A 4 kg floor robot rests its nose on a small swivelling roller. This part holds the roller and turns with it.

Datum: the greased steel washer it turns on, 9 mm across, on the swivel axis. Distances run toward the floor, in mm.
- Floor at 36; belly surface at 26.
- Well round the part: 48 across.
- Swivel stem: 4 across. Its head, 7 across and 1.4 high, has its underside at 9.
- Roller: 25 across, 18 wide, on a loose steel pin 3 × 28.
- A fixed ring, 39 to 43.4 across, stands at 1.1 and may catch the part if a sill tilts it.
- Load: 40 N down, 37 N level when the robot drives at a sill.
- Hair and grit; the owner removes the roller without tools.
- 300,000 needed yearly.

The roller must trail, turn freely in the well and come out by hand. I set its axle 7.5 mm behind the swivel axis, so the roller sweeps a radius of 20 inside a 43 mm dome. That leaves 2.5 to the well all round.

Injection-moulded ABS gives dome, roller bay and pin clips in one piece. The dome wall is 1.8 thick, and its rim runs 0.9 clear of the fixed ring. A boss 8.85 long guides the stem.

The pin snaps between two prongs in each cheek. Their lips stand 2.48 apart, so a 3 mm pin spreads each by 0.26. With a root 1.85 thick and about 7.7 long, the strain is 1.5 × 1.85 × 0.26 / 7.7² = 1.2%.

The prongs only retain the pin. Floor load goes into rigid round seats behind them, and slits 1.3 wide keep the two apart.

CAD program (CadQuery, mm):

```python
"""Caster cup. The z axis is the swivel axis, and +z points to the floor: the washer's face is at z = 68, the floor at z = 104. The roller trails along +x."""

import math
import cadquery as cq

DRAFT, DEEP_DRAFT, SEAT_DRAFT = 1, 0.6, 0.7  # usual, on tall walls, in bores and on journals
HEIGHT = 104
TRAIL = 7.5
CASTER_D, CASTER_W, CASTER_PIN, CASTER_PIN_L = 25, 18, 3, 28
CUP_D, CUP_Z, CUP_TOP, SNAP_Y = 43, 68, 96, (9.4, 11.6)
PRONG_HALF, PRONG_BACK, PRONG_SLIT, PRONG_ROOT = 3.3, 10.9, 1.3, 85  # the axle's clips: half their width, their back, the slit round them
CUP_END_PLAY = 0.15
STEM_D = 4
STEM_HEAD_Z = 77


def prism(x0, x1, y0, y1, r, z0, z1, draft=DRAFT):
    """A rectangle with rounded corners, as it is at z0, extruded to z1 and narrowing by the draft."""
    outline = cq.Sketch().rect(x1 - x0, abs(y1 - y0))
    if r:
        outline = outline.vertices().fillet(r)
    centre = ((x0 + x1) / 2, (y0 + y1) / 2, z0)
    return cq.Workplane("XY", origin=centre).placeSketch(outline).extrude(z1 - z0, taper=draft)


def revolved(*profile):
    """The profile (radius, z[, corner radius]) turned about z."""
    points = [c[:2] for c in profile]
    sketch = cq.Sketch().polygon(points + points[:1])
    for c in profile:
        if len(c) > 2:
            sketch = sketch.vertices(cq.selectors.NearestToPointSelector((c[0], c[1], 0))).fillet(c[2]).reset()
    return cq.Workplane("XZ").placeSketch(sketch).revolve(360, (0, 0, 0), (0, 1, 0))


def taper(depth, draft=DRAFT):
    return abs(depth) * math.tan(math.radians(draft))


CASTER_AXLE_Z = HEIGHT - CASTER_D / 2


def axle_slot(*steps):
    """The corners of a slot over the axle, from its half widths and their heights above it."""
    return [(TRAIL + w, CASTER_AXLE_Z + h) for w, h in steps] + [(TRAIL - w, CASTER_AXLE_Z + h) for w, h in steps[::-1]]


def prong_slit(s):
    """It frees a springy prong in a cheek of the roller's bay."""
    grow = PRONG_SLIT
    slit = prism(TRAIL - PRONG_HALF - grow, TRAIL + PRONG_HALF + grow, s * CASTER_W / 2, s * (PRONG_BACK + grow), 0, CUP_TOP + 2, PRONG_ROOT, DEEP_DRAFT)
    grow = taper(CUP_TOP + 2 - PRONG_ROOT, DEEP_DRAFT)  # the prong is thickest at its root
    prong = prism(TRAIL - PRONG_HALF - grow, TRAIL + PRONG_HALF + grow, s * (CASTER_W / 2 - 1), s * (PRONG_BACK + grow), 0, PRONG_ROOT, CUP_TOP + 2, DEEP_DRAFT)
    return slit.cut(prong)


r, half, floor = CUP_D / 2, CASTER_W / 2 + 0.5, STEM_HEAD_Z + 1
outside = revolved((0, CUP_Z + 2), (r, CUP_Z + 2), (r - 0.45, 92.5, 7), (10, CUP_TOP + 1.5, 8), (0, CUP_TOP + 1.5))
inside = revolved((0, CUP_Z + 2), (r - 1.8, CUP_Z + 2), (r - 2.25, 91.3, 5.4), (9.6, CUP_TOP - 0.3, 6.4), (0, CUP_TOP - 0.3))


def bay(w, z1):
    return prism(TRAIL - CASTER_D / 2 - 1 - w, r + 5, -half - w, half + w, 2 + w, CUP_TOP + 2, z1)


cup = outside.cut(inside).union(bay(2.2, floor - 2).intersect(outside))
for s in (1, -1):
    boss = prism(TRAIL - 3.4, TRAIL + 3.4, s * SNAP_Y[1], s * (CASTER_PIN_L / 2 + 1.8), 1, CUP_TOP + 2, CASTER_AXLE_Z - 3)
    cup = cup.union(boss.intersect(outside))
cup = cup.cut(bay(0.35, floor))

# the stem's hub, the recess for its head and its bore
seat = STEM_HEAD_Z - CUP_END_PLAY
cup = cup.union(cq.Workplane("XY", origin=(0, 0, floor - 2)).circle(8.6 / 2).extrude(CUP_Z - floor + 2, taper=DRAFT))
cup = cup.cut(cq.Workplane("XY", origin=(0, 0, floor)).circle(7.3 / 2).extrude(seat - floor))
bore_r = (STEM_D + 0.08) / 2 + taper(seat - CUP_Z, SEAT_DRAFT)
cup = cup.cut(cq.Workplane("XY", origin=(0, 0, seat)).circle(bore_r).extrude(CUP_Z - seat, taper=SEAT_DRAFT))

pin_r = (CASTER_PIN + 0.02) / 2
for s in (1, -1):  # the axle snaps in past the prongs' lips, and bears in a rigid seat behind them
    axle_seat = (
        cq.Workplane("XZ")
        .workplane(offset=s * SNAP_Y[1])
        .moveTo(TRAIL - pin_r, CASTER_AXLE_Z)
        .threePointArc((TRAIL, CASTER_AXLE_Z - pin_r), (TRAIL + pin_r, CASTER_AXLE_Z))
        .lineTo(TRAIL + 1.9, CASTER_AXLE_Z + 8)
        .lineTo(TRAIL - 1.9, CASTER_AXLE_Z + 8)
        .close()
        .extrude(s * (CASTER_PIN_L / 2 + 0.3 - SNAP_Y[1]))
    )
    snap = (
        cq.Workplane("XZ")
        .workplane(offset=s * SNAP_Y[0])
        .polyline(axle_slot((1.7, STEM_HEAD_Z - 2 - CASTER_AXLE_Z), (1.51, 0.3), (1.24, 0.9), (1.24, 1.5), (1.9, 4), (2, 8)))
        .close()
        .extrude(s * (SNAP_Y[1] - SNAP_Y[0]))
    )
    cup = cup.cut(axle_seat).cut(snap).cut(prong_slit(s))

result = cup
```
